Inside a robot's turning head, a loop of leads rubs under the circuit board each time the neck moves, up to 60° either way. Keep the leads off the board's solder tails, and keep their pull off its plugs. From the neck's axis, in mm, front −y: four posts, 5.6 across, with pilot holes for 2 mm screws, stand at x ±27, y −15 and 18, and end at z 25.6. The board's underside must sit at z 30 over them; its tails reach down to z 28.8 and stand between x −33.3 and 32, and its back edge is at y 25. The leads, side by side, are 13.5 wide and 3.3 thick, and rise behind the board. A 2.5 mm cable tie is to hold them near z 33. If the loop ever snags, the neck's 0.18 N m at 19.5 radius pulls with 9 N. The neck's screw, on the axis, must stay within reach of a driver from above. Yearly need: 100.

A flat plate does the shielding and a tab takes the pull. The plate is 1 mm thick, from z 25.6 to 26.6, which leaves 2.2 mm under the solder tails. It prints in PLA with the rubbing face on the bed, so that this face comes out smooth, and its outer edges are chamfered by 0.4 mm.

A plate that ended flush with the posts, at x ±29.8, would leave five tails bare, the outermost by 3.5 mm: four at x −30.7 and −33.3, y ±7.6, and one at x 32, y −6.4. So it widens to x ±35 between y −12 and 12, and slopes back to the posts from there. Its corners lie at radius 37, which leaves 3.4 mm to the head's wall at 40.4.

Four spacers carry the board at z 30, and the board's own screws pass through them into the posts. A 4.8 mm hole on the axis lets the driver through. Its rim in the rubbing face has the same 0.4 mm chamfer, since a sharp one would scrape the leads.

The mast stands 0.6 mm behind the board. It is 15.5 mm wide with a 13.5 mm waist, and the shoulders keep the tie from sliding. It prints upright, with its layers across the bending: 9 N × 7.7 mm over 15.5 by 2.4 mm gives 4.7 MPa at its foot. The 1 mm plate in front sees 9 N × 8.2 mm over the same width, 29 MPa, but along its layers.

The part in build123d (millimetres):

```python
"""Lead guard."""

from build123d import *

PLAY = 0.2  # on each side, between a print and what it takes
LEAD_IN = 0.4
CLEAR_D = 2.4
POST_D = 5.6
LANE = 1.5
LANES = 9
MAST_W = LANES * LANE
MAST_T = 2.4
TIE_W, TIE_T = 2.5, 1
BOARD_Z = 30
BOARD_BACK = 25
BOARD_HOLES = [(x, y) for x in (-27, 27) for y in (-15, 18)]
GUARD_Z, GUARD_T = 25.6, 1
GUARD_SIDE_X, GUARD_SIDE_Y = 35, 12  # the plate's sides reach past the outermost solder tails, at x -33.3 and 32
GUARD_MAST_Y, GUARD_TIE_Z = BOARD_BACK + 0.6 + MAST_T, 33
DRIVER_D = 4.8
ON_BASE = (Align.CENTER, Align.CENTER, Align.MIN)


def rod(x, y, zs, d, mode=Mode.ADD):
    """An upright cylinder between two values of z."""
    with Locations((x, y, min(zs))):
        Cylinder(d / 2, abs(zs[1] - zs[0]), align=ON_BASE, mode=mode)


def rounded_outline(corners, plane=Plane.XY):
    """A sketch through corners (u, v) or (u, v, radius)."""
    with BuildSketch(plane) as sketch:
        with BuildLine():
            Polyline(*[c[:2] for c in corners], close=True)
        make_face()
        for u, v, radius in (c for c in corners if len(c) == 3):
            fillet(sketch.vertices().sort_by_distance((u, v, 0))[0], radius)
    return sketch.sketch


def mast(back, foot, tie):
    """An upright tab with a waist, to which the bundle of leads is tied."""
    half, wide, top = MAST_W / 2, MAST_W / 2 + TIE_T, tie + TIE_W + 2 * TIE_T
    side = [(wide, foot), (wide, tie - PLAY), (half, tie - PLAY), (half, tie + TIE_W + PLAY), (wide, tie + TIE_W + PLAY + TIE_T), (wide, top)]
    with BuildPart() as tab:
        extrude(rounded_outline(side + [(-x, z) for x, z in side[::-1]], Plane.XZ.offset(-back)), MAST_T, dir=(0, -1, 0))
    return tab.part


# A smooth plate between the leads' loop and the carrier board's solder tails, with the mast that takes the loop's pull off the plugs
(x, front), (_, back) = BOARD_HOLES[0], BOARD_HOLES[-1]
left, r = x - POST_D / 2, POST_D / 2 - 0.1
side = [(left, front - POST_D / 2, r), (-GUARD_SIDE_X, -GUARD_SIDE_Y, r), (-GUARD_SIDE_X, GUARD_SIDE_Y, r), (left, back + POST_D / 2, r),
        (-MAST_W, GUARD_MAST_Y, r)]
with BuildPart() as guard:
    extrude(rounded_outline(side + [(-x, y, r) for x, y, r in side[::-1]], Plane.XY.offset(GUARD_Z)), GUARD_T, dir=(0, 0, 1))
    add(mast(GUARD_MAST_Y, GUARD_Z + GUARD_T, GUARD_TIE_Z))
    rod(0, 0, (GUARD_Z, BOARD_Z), DRIVER_D, Mode.SUBTRACT)
    chamfer(guard.faces().sort_by(Axis.Z)[0].edges(), LEAD_IN)  # the driver's hole too, as the leads rub over it
    for x, y in BOARD_HOLES:
        rod(x, y, (GUARD_Z + GUARD_T, BOARD_Z), POST_D - PLAY)
        rod(x, y, (GUARD_Z, BOARD_Z), CLEAR_D, Mode.SUBTRACT)

result = guard.part
```
